This is the main plate of a lifting carriage. It rides on two vertical rails and carries a slewing unit, which turns the work over.

Datum: the slewing axis, x across, z up.
- Rear: four guide blocks, 100 wide × 112 mm high, at x = ±220, z = −375 and +155 mm. Each has M10 threads, 18 mm deep, on 82 × 62 mm.
- Front: a slewing unit up to 484 mm in diameter. Twelve M16 screws on a 295 mm circle reach 20 mm into the plate; two 12 mm dowels sit on that circle at 15° and 195°.
- Front, at (−58, −262) mm: a locking unit with a 40 mm spigot and four M16 screws on a 116 mm circle, used on one carriage of each pair.
- Load: 2000 kg, 642 mm in front of the plate, and 19.4 kN m about the axis.
- The column leaves 2018 mm of height. Travel of 1.3 m is wanted, with a 10 mm buffer at each end.
- 20 a year.

Height costs travel. At 650 mm the plate just covers both pairs of blocks and leaves 2018 − 650 − 20 = 1348 mm. Its width is 568 mm.

S355 plate is plasma-cut and welded into the carriage. The front and the block seats are milled afterwards, because welding would pull them out of true and the four blocks must lie in one plane. Each seat is 3 mm deep and runs out at the plate's edges, so a cutter passes freely.

The finished thickness is 28 mm. It gives the M16 screws their 20 mm of thread. The overhang loads the worst of them with 4 × 12.6 kN m / (12 × 0.295 m) = 14 kN. Two dowels back up their friction against turning.

Two block screws lie under the 484 mm slewing unit, so all sixteen are countersunk from the front. Both carriages get the locking holes, which keeps one part number.

The part in CadQuery (millimetres):

```python
"""Carriage plate, drawn lying flat: the origin is on the slewing axis at the rear face, x runs across, y is the brief's z (up), and z points to the front."""

import cadquery as cq

CLEAR = {3: 3.4, 4: 4.5, 5: 5.5, 6: 6.6, 8: 9, 10: 11, 12: 13.5, 16: 17.5, 20: 22}
RAIL_X = 220
BLOCK_HOLES = (82, 62)
CARRIAGE_X = 284
CARRIAGE_LOW = -438
CARRIAGE_HIGH = 212
BLOCKS_Z = (-375, 155)
CARRIAGE_T, BLOCK_SEAT, SEAT_DEPTH, SEAT_CORNER = 28, 60, 3, 10  # face and block seats are milled after welding
SLEW_INNER = 295
LOCK_AT = (-58, -262)
LOCK_SPIGOT = (40, 20)
LOCK_CIRCLE = 116


def between(x0, x1, y0, y1):
    return [(x0, y0), (x1, y0), (x1, y1), (x0, y1)]


def square(x, y):
    return between(-x / 2, x / 2, -y / 2, y / 2)


def block(x0, x1, y0, y1, height, radius):
    """A block standing on the rear face, with rounded upright edges."""
    return cq.Workplane("XY").polyline(between(x0, x1, y0, y1)).close().extrude(height).edges("|Z").fillet(radius)


def countersunk(body, points, size):
    """For ISO 10642 heads."""
    return body.pushPoints(points).cskHole(CLEAR[size], 2 * 1.12 * size, 90)


BLOCK_SCREWS = [(s * RAIL_X + x, z + y) for s in (-1, 1) for z in BLOCKS_Z for x, y in square(*BLOCK_HOLES)]
BLOCK_SEATS = [(*sorted((s * (RAIL_X - BLOCK_SEAT), s * (CARRIAGE_X + 25))), *span) for s in (-1, 1)
               for span in ((CARRIAGE_LOW - 25, BLOCKS_Z[0] + BLOCK_SEAT), (BLOCKS_Z[1] - BLOCK_SEAT, CARRIAGE_HIGH + 25))]
thickness = CARRIAGE_T
seats = BLOCK_SEATS
bore = LOCK_SPIGOT[0]

part = block(-CARRIAGE_X, CARRIAGE_X, CARRIAGE_LOW, CARRIAGE_HIGH, thickness, 12)
for seat in seats:
    part = part.cut(block(*seat, SEAT_DEPTH, SEAT_CORNER))

# all holes are drilled from the front face
part = part.copyWorkplane(cq.Workplane("XY", origin=(0, 0, thickness)))
part = countersunk(part, BLOCK_SCREWS, 10)
part = (
    part
    .polarArray(SLEW_INNER / 2, 0, 360, 12).hole(16)  # slewing ring screws
    .polarArray(SLEW_INNER / 2, 15, 360, 2).hole(12)  # slewing ring dowels
    .pushPoints([LOCK_AT]).hole(bore)
    .center(*LOCK_AT).polarArray(LOCK_CIRCLE / 2, 0, 360, 4).hole(16)
)

result = part
```
